- Seats a satellite antenna on top of a helicopter's round tail boom, level and facing the sky.
- Boom: carbon tube, 70 mm outside. It mustn't be drilled for fixings here.
- Antenna: 66 mm across, 18 mm high, 45 g, with a flat adhesive base. Its lead leaves the middle of the base and enters the boom straight below, through a rubber grommet 12 mm across that stands 1.5 mm proud.
- The main blades sweep overhead, so the antenna's top must stay within 80 mm of the boom's axis.
- Load: 160 m/s² in a hard landing, about 7 N, and steady vibration.
- Outdoors, -20 to 40 °C, in the rotor's downwash.
- 60 a year.

A round tube has to carry a flat antenna, and nothing may be screwed into it here. The saddle is therefore a sleeve that slides over the boom and is bonded. Its bore is 70.4 mm, which leaves 0.2 mm all round for adhesive. At 96 mm long it has far more bonded area than 7 N needs, and the length keeps it straight.

The sleeve's wall is only 1.8 mm. On top it grows into a smooth block that narrows to a flat, 60 × 62 mm, 41 mm above the boom's axis. The antenna's top then lies at 59 mm, well under the blades. A 14 mm hole leads the cable straight down and clears the grommet. The boom's grommets must go in after the saddle is in place, because they stand 1.5 mm proud and the bore has only 0.2 mm to spare; the antenna's own is pushed in down this hole.

The blend from tube to flat would be slow to mill, and 60 a year don't justify a mould. Sintered PA12 gives the shape directly. It is built with the bore upright, so that the bore comes out round.

The part in CadQuery (millimetres):

```python
"""Antenna saddle."""

import cadquery as cq

BOOM_D = 70
BOND = 0.2
GNSS_RISE = 41

SADDLE_BORE = BOOM_D + 2 * BOND

sleeve = cq.Workplane("XZ").circle((BOOM_D + 4) / 2).extrude(48, both=True)
pedestal = (
    cq.Workplane("XY", origin=(0, 0, 6))
    .ellipse(36, 46)
    .workplane(offset=GNSS_RISE - 6)
    .ellipse(30, 31)
    .loft()
)
bore = cq.Workplane("XZ").circle(SADDLE_BORE / 2).extrude(60, both=True)
cable_hole = cq.Workplane("XY").circle(14 / 2).extrude(GNSS_RISE)

result = sleeve.union(pedestal).cut(bore).cut(cable_hole)
```
